Close the ends of a grill's fat trough, and hang the trough by them. The cook must be able to take it off without tools, moving it away from the grate, but it mustn't swing or slip off while the grate moves.

At each end the grate has two 6 mm pins with 10 mm heads, 20 mm apart, on a line that rises 4.5 degrees toward the grate. Take the point midway between them as the datum. The trough is folded from 1.5 mm sheet and is 50 mm wide, centred below the datum, with its underside 64 mm down. Its outer wall reaches up to the datum; its inner wall, on the grate's side, ends 22 mm below, which sets the highest fat level.

Full, it weighs about 3.2 kg. Hot fat mustn't leak. 600 a year.

Each end carries only about 16 N, so 1.5 mm stainless 304, the trough's own thickness, is enough and welds to it evenly. The plate is 50 mm wide and 76 mm high. It covers the trough's whole section and rises 12 mm above the datum, which leaves about 9 mm of metal over the pins.

A slot 7 mm wide opens toward the grate and follows the pins' 4.5 degree line, so the trough can slide outward off both pins. Above the slot are two seats, 20 mm apart and 2.5 mm deep. The trough drops into them by its own weight: two seats stop it from swinging, and it must be lifted 2.5 mm before it slides. The 10 mm heads can't pass the slot.

The slot stays more than 10 mm above the highest fat level, so only the weld round the trough has to be tight. The plate is laser-cut and tumbled to dull its edges, then welded and passivated.

CAD program (OpenSCAD, mm):

```openscad
// Trough end. Slides along its slot onto two pins, and drops into a seat on each, so that the trough can't swing.

$fn = 96;

THIN = 1.5;
SLOPE = 4.5;
TROUGH_W = 50;
TROUGH_DEPTH = 64;
TROUGH_EAR = 12;
HANGER_PITCH = 20;
HANGER_D = 6;
SLOT_W = 7;
SLOT_LIFT = 3;

seat = SLOT_LIFT - (SLOT_W - HANGER_D) / 2;
r = SLOT_W / 2;
pin = HANGER_PITCH / 2;
slot_end = TROUGH_W - pin; // beyond the plate's edge, so the slot is open

module plate() {
    translate([0, (TROUGH_EAR - TROUGH_DEPTH) / 2])
        offset(r = 2 * THIN)
            offset(delta = -2 * THIN)
                square([TROUGH_W, TROUGH_EAR + TROUGH_DEPTH], center = true);
}

module slot() {
    rotate(SLOPE) {
        translate([-pin, -SLOT_LIFT - r])
            square([slot_end + pin, SLOT_W]);

        // closed end, with its seat
        hull()
            for (y = [-SLOT_LIFT, seat - SLOT_LIFT])
                translate([-pin, y])
                    circle(r);

        translate([pin, seat - SLOT_LIFT])
            circle(r);
    }
}

linear_extrude(THIN, center = true)
    difference() {
        plate();
        slot();
    }
```
